The middle of a servo motor's housing holds the wound stator and carries its heat away. Lengths count from the front joint.

- Stator stack: 118.18 mm outside, from 7.5 to 72.5 mm, inserted from the rear. It has a notch on top, 5.1 mm wide, with its floor 56.2 mm from the axis.
- Resin is cast in the frame once the stack is in. It fills the notch, and seals what passes through the wall there.
- The stack must never turn or slip, at 28.7 N m peak and 95 °C.
- Front bracket: 117 mm spigot, 4.5 mm long.
- Rear bracket: joint at 78.5 mm, 119 mm spigot, 4.5 mm long.
- Each bracket brings a 1 mm O-ring and four M6 screws on a 133 mm circle, the first 30° above the horizontal on the right, as seen from behind. They reach 13 mm in at the front and 15.5 mm at the rear.
- About 106 W of copper loss, more when hot, must leave through it.
- Everything stays inside a 130 mm square. IP67.
- 20,000 a year.

The section is the same from end to end, so I extrude it in 6063-T6, saw it and bore it in one chucking. The hot fit then swells its ends, so both registers keep some stock until the stack is in, and are finished true to the stack's bore. A casting would need draft in a bore that must be straight.

The stack's seat is 118 mm, 0.18 under the stack, and the frame goes on hot. At 95 °C the aluminium outgrows the steel by 11×10⁻⁶ × 118 × 75 = 0.10 mm, so it still grips. Two 5 mm pin holes on top let pins reach into the notch as a lock. The 117 mm front register leaves a step that stops the stack, and the 119 mm rear one lets it pass.

Each side has two fin groups. One is slotted, with three 1.8 mm fins for cooling. The other stays solid for the M6 threads, 18 mm deep, with at least 2.1 mm of metal round them. Chamfers of 1.4 mm at both mouths take the O-rings.

The model, in CadQuery:

```python
"""Frame. z runs rearward from the front joint, and y is up.

FRAME_Z, STACK_Z and STATOR_PIN_AT count from the motor's mounting face, 19 mm ahead of that joint.
"""

import math
import cadquery as cq

LEAD_IN = 0.5
PITCH = {2: 0.4, 2.5: 0.45, 3: 0.5, 4: 0.7, 5: 0.8, 6: 1}
TIE_CIRCLE = 133
TIE_ANGLE = 30
TIE_SCREW = 6
FRAME_Z, FRAME_L, BODY_D = 19, 78.5, 125
GROUP_IN, GROUP_OUT, GROUP_TOP = 27, 38.4, 63.5  # each side has two groups of three fins, this far off its centre
FIN_T, GROOVE_DEPTH, FIN_EDGE, BEAD_R = 1.8, 0.8, 0.5, 0.5
GROUP_W, GROUP_AT = GROUP_OUT - GROUP_IN, (GROUP_OUT + GROUP_IN) / 2
SLOT_W = (GROUP_W - 3 * FIN_T) / 2
STATOR_D, FRONT_SPIGOT_D, REAR_SPIGOT_D = 118, 117, 119
REAR_REGISTER_L = 5
STATOR_PIN = (5, 6)
STATOR_PIN_AT = (48, 71)
DOWEL_FIT = 0.02
FRAME_CORD, CRUSH = 1, 1.4  # an O-ring lies in a chamfer of 1.4 times its cord
TIE_THREAD = 18
STACK_Z = 26.5


def lean(depth, angle):
    """What a face gives way over a depth, at that draft."""
    return depth * math.tan(math.radians(angle))


def polar(radius, angle):
    return radius * math.cos(math.radians(angle)), radius * math.sin(math.radians(angle))


def circle_of(diameter, count, first):
    return [polar(diameter / 2, first + 360 * k / count) for k in range(count)]


def revolved(corners):
    """A solid from corners (r, z), revolved about z."""
    return cq.Workplane("XZ").polyline(corners).close().revolve(360, (0, 0), (0, 1))


def drill_depth(size, thread):
    """A blind hole is drilled this deep for that length of thread."""
    return thread + 2.5 * PITCH[size]


def tapped_hole(size, thread):
    """A blind tapped hole that runs down from z = 0 and ends in the drill's point."""
    core, depth = (size - PITCH[size]) / 2, drill_depth(size, thread)
    return revolved([(0, 0), (size / 2, 0), (size / 2, -thread), (core, -thread), (core, -depth), (0, -depth - lean(core, 20))])


def rounded_bar(width, height, radius, x, y):
    """A bar as long as the frame, with rounded edges, centred on x and standing on y."""
    return (
        cq.Workplane("XY")
        .box(width, height, FRAME_L, centered=(True, False, False))
        .edges("|Z")
        .fillet(radius)
        .translate((x, y, 0))
    )


def fin_groups():
    """One side's fin groups: a slotted one, and a solid one for the screws, with a bead in each of its grooves."""
    groups = rounded_bar(GROUP_W, 2 * GROUP_W, FIN_EDGE, GROUP_AT, GROUP_TOP - 2 * GROUP_W).union(
        rounded_bar(GROUP_W, 2 * GROUP_W, FIN_EDGE, -GROUP_AT, GROUP_TOP - 2 * GROUP_W)
    )
    for off in (-(SLOT_W + FIN_T) / 2, (SLOT_W + FIN_T) / 2):
        root = math.sqrt((BODY_D / 2) ** 2 - (GROUP_AT + off - SLOT_W / 2) ** 2)
        floor = GROUP_TOP - GROOVE_DEPTH
        bead = cq.Workplane("XY").center(off - GROUP_AT, floor).circle(BEAD_R).extrude(FRAME_L)
        groups = (
            groups
            .cut(rounded_bar(SLOT_W, 2 * GROUP_W, SLOT_W / 2 - 0.3, GROUP_AT + off, root))
            .cut(rounded_bar(SLOT_W, GROUP_W, FIN_EDGE, off - GROUP_AT, floor))
            .union(bead)
        )
    return groups


def at_fin_root(edge):
    """Whether a lengthwise edge lies where a fin group meets the round body."""
    at = edge.Center()
    return abs(math.hypot(at.x, at.y) - BODY_D / 2) < 0.01 and abs(at.y) > 1


TIE_HOLES = circle_of(TIE_CIRCLE, 4, TIE_ANGLE)

# the extruded section
frame = cq.Workplane("XY").circle(BODY_D / 2).extrude(FRAME_L)
groups = fin_groups()
for k in range(4):
    frame = frame.union(groups.rotate((0, 0, 0), (0, 0, 1), 90 * k))
frame = frame.edges("|Z").filter(at_fin_root).fillet(1)

front, seat, rear, crush = FRONT_SPIGOT_D / 2, STATOR_D / 2, REAR_SPIGOT_D / 2, CRUSH * FRAME_CORD
stop, mouth = STACK_Z - FRAME_Z, FRAME_L - REAR_REGISTER_L
frame = frame.cut(revolved([  # a register at each end, and between them the stack's seat with its stop
    (0, 0), (front + crush, 0), (front, crush), (front, stop), (seat, stop), (seat, mouth - LEAD_IN), (rear, mouth),
    (rear, FRAME_L - crush), (rear + crush, FRAME_L), (0, FRAME_L)]))

pin_holes = (
    cq.Workplane("XZ", origin=(0, BODY_D / 2, 0))
    .pushPoints([(0, z - FRAME_Z) for z in STATOR_PIN_AT])
    .circle((STATOR_PIN[0] - DOWEL_FIT) / 2)
    .extrude(STATOR_PIN[1])
)
frame = frame.cut(pin_holes)

tie_hole = tapped_hole(TIE_SCREW, TIE_THREAD)
for way, z in ((180, 0), (0, FRAME_L)):
    turned = tie_hole.rotate((0, 0, 0), (1, 0, 0), way)
    for x, y in TIE_HOLES:
        frame = frame.cut(turned.translate((x, y, z)))

result = frame
```
